A scope holder's height is set by a ground stainless rod, 36 mm thick, that slides 150 mm up and down in a fixed aluminium tube at 15 mm/s. This part guides the rod at the tube's top. The tube is 60 mm outside, and its bore is 42.00 mm for the upper 70 mm. A rod lock's 16 mm round nose comes through the tube's wall, centred 37 mm below its top, and presses on the rod. Parts on the rod come down to 37 mm above the tube. The load tips the rod with 10 N m. Saline may splash on it, and grease isn't welcome near the patient. 40 a year.

Acetal slides on ground steel without grease and doesn't mind saline, so the bush is turned from acetal tube. Its bore and seat are cut in one chucking, which keeps the rod in line with the post.

The guide is 75 mm long in all: 67 mm in the tube and an 8 mm flange on top. The 10 N m becomes about 200 N on each half, or 200 / (37.5 x 36) = 0.15 MPa. The bore is turned to 36.1 mm. In the tube it closes by about the 0.04 mm of the press, which leaves 0.06 mm to run in. The lock takes up that play when it presses the rod over.

Outside, 42.04 mm gives a light press, and a tapered end starts it. The lock's nose passes through a 16.5 mm hole and pins the bush, so it can neither turn nor creep out. The flange matches the 60 mm tube, covers its end, and is bevelled at the edge.

The part in CadQuery (millimetres):

```python
"""Post bush. The tube's top is at z = 452, and the lock's nose comes in from +x."""

import cadquery as cq

post_d = 60
post_top = 460
rod_d = 36
lock_z = 415
lock_flat = post_d / 2 - 2
lock_nose = 16

low, r = post_top - 75, rod_d / 2 + 0.05
piece = (
    cq.Workplane("XZ")
    .polyline([
        (r, low),
        (20.5, low),
        (21.02, low + 1),
        (21.02, post_top - 8),
        (post_d / 2, post_top - 8),
        (post_d / 2, post_top - 2),
        (post_d / 2 - 2, post_top),
        (r + 0.5, post_top),
        (r, post_top - 0.5),
    ])
    .close()
    .revolve(360, (0, 0, 0), (0, 1, 0))
)

# the lock's nose pins the bush
nose_hole = (
    cq.Workplane("YZ", origin=(lock_flat, 0, lock_z))
    .circle((lock_nose + 0.5) / 2)
    .extrude(-15)
)

result = piece.cut(nose_hole)
```
